To open this outdoor padlock the user's thumb pushes a button in its underside, up to 150 N hard when the code is wrong. The button sits on a steel spindle that ends in a knurled spigot, 4.5 mm long and 4.8 mm over the knurl, below an 8 mm collar whose underside is the datum; it must stay on without further parts and travel up 4.9 mm, in a 17.6 mm hole whose lower edge is 3.5 mm below the datum and whose roof is 2.4 mm above it, with an 8.3 mm bore going on upward round the spindle. The opening push itself is 3.1 mm long and must not force the thumb deep into the hole; 100,000 buttons a year, wet and dry.

Injection moulded PA6 suits a part that is pushed, gets wet and has to grip a knurl. The socket is 4.4 mm across, 0.4 mm less than the knurl, so the button is simply pressed on. Its floor, 1.8 mm thick, rests on the spigot's end and takes the thumb's push.

The button is 17 mm across, with 0.3 mm of room all round. Its domed face stands 6.3 mm below the collar, so after the opening push of 3.1 mm its middle is only 0.3 mm inside the hole's edge.

The rim is kept low: it ends 2.8 mm below the collar and stays 0.3 mm short of the roof after 4.9 mm. Only the hub goes higher, and at 7.8 mm across it enters the 8.3 mm bore. Between rim and hub the button is cored from above, which keeps the walls even. Four ring grooves in the dome give grip.

The part in FreeCAD (millimetres):

```python
"""Button. Z points up from the middle of the domed face; the collar's underside, the datum, lies at z = 6.3."""

import math

import FreeCAD as App
import Part
from FreeCAD import Vector

WALL = 1.4
WHEELS = 4
PITCH = 6.6
WHEEL_W = 4
FIRST_WHEEL = 10.5
SHIELD_H = 0.4
SHANK_END = 1.8
THRUST_H = 2
SPIGOT_D = 4.5  # drawn plain; its knurl stands 4.8 across and grips the button
BUTTON_D, DOME_H, GRIPS, GRIP_STEP, GRIP_DEEP = 17, 2, 4, 6, 0.3
BUTTON_H, HUB_D = 3.5, 7.8
FIT = 0.1
WHEEL_Z = [FIRST_WHEEL + i * PITCH for i in range(WHEELS)]
FIN_H = WHEEL_W + SHIELD_H
SLEEVE_Z = [z + FIN_H for z in WHEEL_Z]
THRUST_Z = SLEEVE_Z[0] - PITCH
HUB_H = THRUST_Z - THRUST_H

r, hub, socket, lean = BUTTON_D / 2, HUB_D / 2, (SPIGOT_D - FIT) / 2, FIT / 2
dome = (r**2 + DOME_H**2) / (2 * DOME_H)

# rim and hub
arc = Part.Arc(
    Vector(0, 0, 0),
    Vector(r / 2, 0, dome - (dome**2 - (r / 2) ** 2) ** 0.5),
    Vector(r, 0, DOME_H),
)
outline = Part.makePolygon(
    [
        Vector(r, 0, DOME_H),
        Vector(r - lean, 0, BUTTON_H),
        Vector(r - WALL, 0, BUTTON_H),
        Vector(r - WALL - lean, 0, DOME_H + 1),
        Vector(hub, 0, DOME_H),
        Vector(hub - lean, 0, HUB_H),
        Vector(socket, 0, HUB_H),
        Vector(socket, 0, SHANK_END),
        Vector(0, 0, SHANK_END),
        Vector(0, 0, 0),
    ]
)
profile = Part.Face(Part.Wire([arc.toShape()] + outline.Edges))
button = profile.revolve(Vector(0, 0, 0), Vector(0, 0, 1), 360)
corners = [
    e
    for e in button.Edges
    if e.isClosed()
    and DOME_H - lean < e.Vertexes[0].Z < DOME_H + 1 + lean
    and e.Vertexes[0].X < r - WALL
]
button = button.makeFillet(0.5, corners)

# grip grooves
grooves = []
for i in range(GRIPS):
    angle = math.radians((i + 1) * GRIP_STEP - 90)
    out = Vector(math.cos(angle), 0, math.sin(angle))
    along = Vector(-math.sin(angle), 0, math.cos(angle))
    middle = Vector(0, 0, dome) + out * dome
    diamond = Part.makePolygon(
        [
            middle + out * GRIP_DEEP,
            middle + along * GRIP_DEEP,
            middle - out * GRIP_DEEP,
            middle - along * GRIP_DEEP,
            middle + out * GRIP_DEEP,
        ]
    )
    grooves.append(Part.Face(diamond).revolve(Vector(0, 0, 0), Vector(0, 0, 1), 360))

result = button.cut(grooves)
Part.show(result)
```
